Each coil side in our motor's stator must be insulated from the steel. There are 24 coil sides, hence 1.2 million liners a year.

The stack is 46 mm long. A tooth is 6.5 mm wide with straight flanks; the back of its tip lies 23.4 mm from the motor's axis, and the slot's floor is 33.6 mm out, square to the slot's centre line. Slots are 30° apart. At each end of the stack a plastic skirt, flush with the steel, reaches 2.9 mm into the slot.

Neighbouring coils leave 0.7 mm between them along the slot's centre line. The winding is on a 200 V class supply, and the way along any surface from wire to steel must be at least 2 mm. Everything is potted in resin later. Copper may reach 130 °C. The liner goes in before winding and must let the wire in from the side.

A liner has to cost the copper as little room as possible, so it is a film: PET, 0.25 mm thick, cut on a steel-rule die and creased hot to the slot's shape. PET suits the 130 °C limit.

It follows the back of the tooth's tip, the flank and the slot's floor, up to the slot's centre line. There a 3 mm flap at each end stands open while the coil is wound, and is then folded over the wire. Flaps from two neighbouring liners take 0.5 mm of the 0.7 mm between the coils.

The length is 45.6 mm, 0.2 mm short of the stack at each end, so that the liner can't lift the part that covers the stack's end. It still laps 2.7 mm over each skirt, which keeps the surface path from wire to steel above 2 mm. Creases are rounded to 0.5 mm so that the film doesn't crack.

The part in FreeCAD (millimetres):

```python
"""Slot liner. Film round one side of a coil. It laps 2.7 over each insulator's skirt, and its flaps are folded over the wire; z = 0 is its middle."""

import math
import FreeCAD as App
import Part
from FreeCAD import Vector

TEETH = 12
SHEET = 0.5
LAYERS = 92
STACK = SHEET * LAYERS
TOOTH_W = 6.5
TIP_AT = 23.4
SLOT_FLOOR = 33.6
SLOT_R = 0.5
LINER_T, LINER_FLAP, LINER_SHORT, LINER_PLAY = 0.25, 3, 0.2, 0.05


def polar(radius, degrees):
    return radius * math.cos(math.radians(degrees)), radius * math.sin(math.radians(degrees))


def turned(point, degrees):
    """A point of the plane, turned about the origin."""
    c, s = polar(1, degrees)
    return point[0] * c - point[1] * s, point[0] * s + point[1] * c


HALF_PITCH = 180 / TEETH


def slot_root(floor, tooth):
    """Where a tooth of that width meets the floor of a slot that lies along x."""
    c, s = polar(1, HALF_PITCH)
    return floor, (floor * s - tooth / 2) / c


def slot_tip(at, mouth):
    """Where the back of a tooth's tip, that far from the axis, meets the side of a slot's mouth."""
    c, s = polar(1, HALF_PITCH)
    return (at - s * mouth / 2) / c, mouth / 2


def on_tooth(point):
    """A point of a slot that lies along x, seen from the next tooth laid along x; or the other way round."""
    return turned((point[0], -point[1]), HALF_PITCH)


LINER_LEN = STACK - 2 * LINER_SHORT


def liner_points():
    """The liner's outside: a flap, the back of the tooth's tip, its flank, the slot's floor, and a second flap."""
    tip = slot_tip(TIP_AT, 2 * LINER_PLAY)
    return [on_tooth((tip[0] + LINER_FLAP, LINER_PLAY)), on_tooth(tip), (TIP_AT, TOOTH_W / 2), on_tooth(slot_root(SLOT_FLOOR, TOOTH_W)),
            on_tooth((SLOT_FLOOR, LINER_PLAY)), on_tooth((SLOT_FLOOR - LINER_FLAP, LINER_PLAY))]


def liner_side(inset):
    """The edges of one side of the film, that far in from its outside, and their two ends."""
    points = [Vector(x, y, -LINER_LEN / 2) for x, y in liner_points()]
    normals = [Vector(a.y - b.y, b.x - a.x, 0).normalize() for a, b in zip(points, points[1:])]
    radius = SLOT_R - inset
    first = start = points[0] + normals[0] * inset
    edges = []
    for corner, n1, n2 in zip(points[1:-1], normals, normals[1:]):
        centre = corner + (n1 + n2) * (SLOT_R / (1 + n1.dot(n2)))
        middle = (n1 + n2).normalize()
        arc_start, arc_end = centre - n1 * radius, centre - n2 * radius
        edges.append(Part.LineSegment(start, arc_start).toShape())
        edges.append(Part.Arc(arc_start, centre - middle * radius, arc_end).toShape())
        start = arc_end
    last = points[-1] + normals[-1] * inset
    edges.append(Part.LineSegment(start, last).toShape())
    return edges, first, last


outside, outside_first, outside_last = liner_side(0)
inside, inside_first, inside_last = liner_side(LINER_T)
first_end = Part.LineSegment(inside_first, outside_first).toShape()
last_end = Part.LineSegment(outside_last, inside_last).toShape()
profile = Part.Wire(outside + [last_end] + inside[::-1] + [first_end])
liner = Part.Face(profile).extrude(Vector(0, 0, LINER_LEN))

result = liner
Part.show(result)
```
